- Covers the left front end of a pallet conveyor, ahead of its first roller, where trucks set pallets down and steel runners scrape.
- Datum: lane centre line, first roller's axis, rail tops.
- Rails: flanges 135 to 200 mm and 580 to 625 mm left of centre, ending 60 mm ahead of the axis. M5 threads at 185 and 607 mm, both 40 mm ahead.
- Roller: 89 mm in diameter, axis 39 mm below the rail tops, from 205 to 530 mm.
- Neighbours: a centre cover ends at 174 mm; a deck plate starts 0.5 mm behind the axis.
- A bumper beam stands 70 mm ahead, its top 12 mm below the rail tops.
- A side guide covers the outer thread, 10 mm above the rail tops. No key reaches in there, so this thread holds a headless stud, off which the strip lifts; the inner one takes a countersunk screw.
- Nothing may rise above the roller.
- Load: a fitter's foot, 800 N.
- 8 a year.

Runners would soon scrape paint off this edge, so the strip is bare stainless 304, laser-cut and folded once. The roller stands 5.5 mm above the rail tops, so 3 mm sheet with countersunk holes stays 2.5 mm below it.

The sheet spans 380 mm between the rails. Ahead of the roller only 42 mm of flat is left, and 800 N at mid-span would put over 1,000 MPa in it. A lip folded down at the front, 25 mm deep overall, brings this to about 200 MPa, counting that such an unequal angle also bends sideways. 304 yields at about 210 MPa, so the strip holds, with little in hand. The lip's outer face lies 67 mm ahead of the axis, so it covers the rail ends with 4 mm to spare and clears the bumper by 3 mm.

The rear edge has a notch 345 mm long and 24.5 mm deep for the front half of the roller. It leaves 10 mm at each end and about 3.6 mm in front of the roller. Its 12 mm corner radii avoid sharp notches. The strip is 450 mm wide, which leaves a 1 mm seam at the centre cover.

CAD program (build123d, mm):

```python
"""Left entry strip."""

from build123d import *

CLEAR = {5: 5.5, 6: 6.6, 8: 9, 10: 11, 12: 13.5, 16: 17.5, 20: 22}  # ISO 273 medium
COUNTERSINK = 11.2  # ISO 10642 M5
ROLLER_L = 325
TRACK_X = 200
ROLLER_GAP = 5
OVERHANG = 60
DECK_T = 3
SEAM = 1
COVER_W, DECK_W = 350, 450
SLOT_L, SLOT_W, SLOT_R = 345, 50, 12
SLOT_X = TRACK_X + ROLLER_GAP + ROLLER_L / 2
DECK_SCREW_X = (185, 607)
STRIP_SCREW_Y, LIP, LIP_REACH = -40, 25, OVERHANG + 7
Z = Vector(0, 0, 1)


def folded(corners, t):
    """Section of a sheet whose outside runs anticlockwise through the corners; the inside radius is its thickness."""
    points = [Vector(corner) for corner in corners]
    normals = [Z.cross(b - a).normalized() for a, b in zip(points, points[1:])]
    inside = [p + (m + n) * (t / (1 + m.dot(n))) for p, m, n in zip(points, normals[:1] + normals, normals + normals[-1:])]
    with BuildSketch() as section:
        Polygon(*points, *inside[::-1], align=None)
        for bends, radius in ((points, 2 * t), (inside, t)):
            fillet([v for v in section.vertices() if any((Vector(v) - p).length < 0.01 for p in bends[1:-1])], radius)
    return section.sketch


def lipped_sheet(x0, width, back, screws, slotted=False):
    """Cover with a lip folded down ahead of the rails; the first roller lies at y = 0."""
    with BuildPart() as sheet:
        with BuildSketch(Plane.YZ.offset(x0)):
            add(folded([(back, DECK_T), (-LIP_REACH, DECK_T), (-LIP_REACH, DECK_T - LIP)], DECK_T))
        extrude(amount=width)
        if slotted:
            with BuildSketch():
                with Locations((SLOT_X, 0)):
                    RectangleRounded(SLOT_L, SLOT_W, SLOT_R)
            extrude(amount=DECK_T, mode=Mode.SUBTRACT)
        with Locations(*[(x, y, DECK_T) for x, y in screws]):
            CounterSinkHole(CLEAR[5] / 2, COUNTERSINK / 2, DECK_T, counter_sink_angle=90)
    return sheet.part


def make_entry_strip():
    return lipped_sheet(COVER_W / 2, DECK_W, -SEAM / 2, [(x, STRIP_SCREW_Y) for x in DECK_SCREW_X], slotted=True)


result = mirror(make_entry_strip(), Plane.YZ)
```
